- Guides one side of a sliding cap-form carrier along a slot in a fixed steel plate. This side must always slide; the clamping is done on the other side.
- Datum: outer face of the carrier's side tab.
- The fixed plate is 5 mm thick and starts 0.5 mm from the tab, or 1 mm once the other side is clamped.
- Its slot is 11 mm wide and allows for 24 mm of travel; the carrier lifts out through a 10.5 mm wide entry.
- An M6 knob stud passes through the sleeve and an 8.7 mm hole in the mild steel tab, into a clinch nut behind it. The knob's face is 24 mm across and is tightened by hand, to about 1 kN.
- Tightening this knob must not pinch the fixed plate.
- 300 a year, two per press; dry, handled daily.

The length is the whole idea. The plate's far face is 5.5 mm from the tab, so a sleeve 6.5 mm long keeps the tightened knob 1 mm clear of it. Clamping the other side draws the carrier over by 0.5 mm, which still leaves 0.5 mm. The knob then clamps sleeve and tab together, and the plate runs free between them.

An outside diameter of 10 mm slides in the 11 mm slot and still lifts out through the 10.5 mm entry. The 6.1 mm bore passes the M6 stud closely enough to keep the sleeve centred.

Under 1 kN the ring of 49 mm² sees 20 MPa. At the tab only the rim outside the 8.7 mm hole bears: 19 mm² at 52 MPa, or 10 mm² at 100 MPa if the chamfered end is put there. Both are well below the yield of mild steel, so soft free-cutting steel is fine. It is turned, drilled and parted from bar, then zinc plated against hand sweat. One end has a 0.3 mm chamfer.

The model, in CadQuery:

```python
"""Guide sleeve."""

import cadquery as cq

ARM_T = 5
SADDLE_PLAY = 0.5
SLOT_BUSH_D = 10
GUIDE_SLEEVE_L = ARM_T + 3 * SADDLE_PLAY

length = GUIDE_SLEEVE_L

result = (
    cq.Workplane("XY")
    .circle(SLOT_BUSH_D / 2)
    .extrude(length)
    .faces(">Z")
    .edges()
    .chamfer(0.3)
    .faces(">Z")
    .workplane()
    .hole(6.1)
)
```
